Each end of a servomotor's rotor needs a disc that we can drill to balance the rotor. An unbalanced rotor is within about 30 g mm, and two discs per motor make 12,000 a year.

From the shaft axis: the shaft's seat is 45.03 mm in diameter, steel, with a straight knurl that measures 45.2 mm over its crests, and the disc must stay tight on it at 120 °C. It lies against the core and the ends of the magnets, which reach 112 mm diameter. It must not carry their flux around the end. A glass wrapping ends at 112.6 mm, and the stator's bore is 114 mm, so the disc must not stand out past the magnets.

Along the axis there is 4.5 mm from the core to the next part at one end and 5 mm at the other, where that part stands still. There the disc also rests on a 49 mm shoulder of the shaft, which will be cut to suit its thickness. The speed is 3,000 rpm.

A steel disc would short the magnets' flux at their ends, so this one is aluminium, 5052-H32, stamped in one stroke.

It is 3 mm thick, which keeps at least 1.5 mm to the next part. That is enough to drill: a flat-bottomed 6 mm hole, 2.5 mm deep, removes 0.19 g, or about 9.5 g mm at 50 mm radius, so four holes correct the usual error. They must not go through, because the core and the magnets lie directly behind the disc.

The outside is 111 mm. It covers the magnets to within 0.5 mm of their edge and stays inside the wrapping.

The bore is 44.95 mm, 0.08 mm smaller than the seat, and the knurl's crests bite into the aluminium. Between 20 and 120 °C aluminium outgrows steel by about 0.05 mm on this diameter, so the plate is still tight when hot. No balancing holes are punched, because the balancing machine chooses their places for each rotor.

CAD program (CadQuery, mm):

```python
"""Balancing plate. Without the holes that are drilled when each rotor is balanced."""

import cadquery as cq

CORE_BORE = 45
PLATE_D = 111
PLATE_BORE = CORE_BORE - 0.05  # still tight at 120 C
PLATE_T = 3


plate = cq.Workplane("XY").circle(PLATE_D / 2).circle(PLATE_BORE / 2).extrude(PLATE_T)

result = plate
```
